- Closes the underside of a robot's cast-iron base, to keep dust off the cables and the battery board inside.
- Datum: the floor plane under the foot. The base has a round recess of 314 mm, 7.8 mm deep. Its ledge runs in to an opening of 280 mm.
- A gasket of solid rubber lies on the ledge, 1 mm thick as cut and 0.8 mm when squeezed, with hard spacers in it against crushing.
- Nothing may touch the floor.
- It carries no load but its own weight and a careless hand while the robot hangs from a hoist.
- Warehouse dust, IP54. It comes off for work on the cables.
- 200 a year.

The job is a flat lid that presses a gasket evenly and stays clear of the floor. A disc of 2 mm mild steel, laser-cut and zinc plated, does it with no forming, but only on a softer gasket than the one given.

- Its diameter is 312 mm, so it drops into the 314 mm recess with 1 mm to spare all round.
- Eight 4.5 mm holes for M4 screws stand on a 296 mm circle, near the middle of the 17 mm ledge. They are 113 mm apart, too far for this plate to hold solid rubber down between them. To squeeze it by 0.2 mm takes about 0.7 MPa, or 11 N per mm of rim on a 16 mm wide gasket, and a 16 mm strip of the plate would bow by about 2 mm under that. So the gasket's designer is asked for soft closed-cell sponge rubber instead, 1.5 mm thick, with the same 0.8 mm spacers. At about 0.1 MPa it bows the strip by only 0.3 mm, and is still squeezed to 1.1 mm midway between the screws. The spacers still set the cover's height at the screws, so its shape is the same for either gasket. On the solid one it can't be trusted to keep dust out, so it must not be fitted until the sponge is there.
- Gasket and plate take 2.8 mm of the 7.8 mm depth. A low M4 button head takes 2.2 mm more and ends 2.8 mm above the floor.
- The holes are plain. A countersink for M4 is deeper than the 2 mm sheet.

The model, in FreeCAD:

```python
"""Bottom cover. Its z = 0 is the face on the gasket, 7 mm above the floor, and z points down."""

import math
import FreeCAD as App
import Part
from FreeCAD import Vector


def polar(radius, angle):
    return radius * math.cos(math.radians(angle)), radius * math.sin(math.radians(angle))


def bolt_circle(diameter, count, first=0.0):
    return [Vector(*polar(diameter / 2, first + 360 * k / count), 0) for k in range(count)]


CLEARANCE = {3: 3.4, 4: 4.5, 5: 5.5, 6: 6.6, 8: 9, 10: 11, 12: 13.5, 16: 18}
FLOOR_D = 312
FLOOR_THICK = 2  # holds a sponge gasket down between the screws, but not solid rubber
FLOOR_PCD = 296
FLOOR_HOLES = bolt_circle(FLOOR_PCD, 8, 22.5)

cover = Part.makeCylinder(FLOOR_D / 2, FLOOR_THICK)
cover = cover.cut([Part.makeCylinder(CLEARANCE[4] / 2, FLOOR_THICK, place) for place in FLOOR_HOLES])

result = cover
Part.show(result)
```
